A technician swaps a tubular filter by hand, so it needs something to snap into. Two of these hold each filter upright; that makes 40 a year.

Datum is the filter's axis, with y pointing to the front. The gripped tube is 9 mm in diameter, and 5 mm from the holder's mid-height a shoulder starts, which slopes up to 12 mm over the next 3 mm. The filter stands in a window, 34 mm wide, in a 6 mm upright plate whose front face is at y 8. The plate has 3.4 mm holes at x ±22, reached from behind. The filter goes in and out rearward, toward −y, with no tools. It weighs about 30 g full, but hands will push on it when they tighten its hose fittings. Expect splashes of broth and cleaner.

The grip must flex many times and shrug off cleaner, so I use acetal, routed from 8 mm sheet. At 8 mm the clip stays 1 mm clear of the filter's shoulder, which then also limits its up and down movement. As the shoulder slopes, a hard push along the tube can wedge the arms open, so the snapping test must cover that too.

A bar 54 mm long and 8 mm deep bridges the window on the plate's front, with M3 threads at x ±22 for screws from behind. From it two arms, 1.5 mm thick, reach through the window round the tube. Their mouth is 7.8 mm wide, so each arm opens 0.6 mm as the 9 mm tube snaps in. Sloped tips guide it.

Slots with round ends free the arms right down to the bar. Over about 10.2 mm of length the strain is 1.5 × 1.5 × 0.6 / 10.2² = 1.3%, and more where the rounded root shortens the arm, so repeated snapping must be tested. Between the slots a 3 mm wide rib ends in a shallow saddle that backs the tube.

The model, in build123d:

```python
"""Filter clip. Bridges the plate's window. Two arms spring over the filter, which lies on the z axis, and keep it against a saddle.
y points to the front, so the name REAR, which stands for +y, means the front here."""

from build123d import *

REAR = (0, 1, 0)
SIDES = (-1, 1)
HANGING = (Align.CENTER, Align.CENTER, Align.MAX)
FILTER_OFF = 16
FILTER_D = 9
CLIP_T, CLIP_W, CLIP_BASE, CLIP_SCREW_X, CLIP_ARM, CLIP_MOUTH, CLIP_SLOT = 8, 54, 8, 22, 1.5, 7.8, 3


def at(point, way, x=None):
    """A place whose z axis points out of a face."""
    return Plane(point, x_dir=x, z_dir=way).location


def bored(d, depth):
    """A hole with a flat floor."""
    Cylinder(d / 2, depth, align=HANGING, mode=Mode.SUBTRACT)


def span(u0, u1, v0, v1, mode=Mode.ADD):
    """A rectangle by its edges."""
    with Locations(((u0 + u1) / 2, (v0 + v1) / 2)):
        Rectangle(abs(u1 - u0), abs(v1 - v0), mode=mode)


def holes(d, spots):
    if spots:
        with Locations(*spots):
            Circle(d / 2, mode=Mode.SUBTRACT)


def mirrored(x, ys):
    return [(s * x, y) for s in SIDES for y in ys]


r, root = FILTER_D / 2, FILTER_OFF - CLIP_BASE
with BuildPart() as clip:
    with BuildSketch() as plan:
        span(-CLIP_W / 2, CLIP_W / 2, root, FILTER_OFF)
        span(-r - CLIP_ARM, r + CLIP_ARM, -r, FILTER_OFF)
        fillet(plan.vertices().group_by(Axis.Y)[1].sort_by(Axis.X)[1:3], CLIP_SLOT / 2)
        Circle(r, mode=Mode.SUBTRACT)
        span(-CLIP_MOUTH / 2, CLIP_MOUTH / 2, -FILTER_D, 0, Mode.SUBTRACT)
        for s in SIDES:
            span(s * r, s * (r - CLIP_SLOT), 0, root - CLIP_SLOT / 2, Mode.SUBTRACT)
        holes(CLIP_SLOT, mirrored(r - CLIP_SLOT / 2, [root - CLIP_SLOT / 2]))
        Polygon((-CLIP_MOUTH / 2, -2.5), (-CLIP_MOUTH / 2 - 1, -FILTER_D / 2), (CLIP_MOUTH / 2 + 1, -FILTER_D / 2), (CLIP_MOUTH / 2, -2.5), align=None, mode=Mode.SUBTRACT)
    extrude(amount=CLIP_T / 2, both=True)
    with Locations(*[at((s * CLIP_SCREW_X, FILTER_OFF, 0), REAR) for s in SIDES]):
        bored(3, CLIP_BASE)  # M3

result = clip.part
```
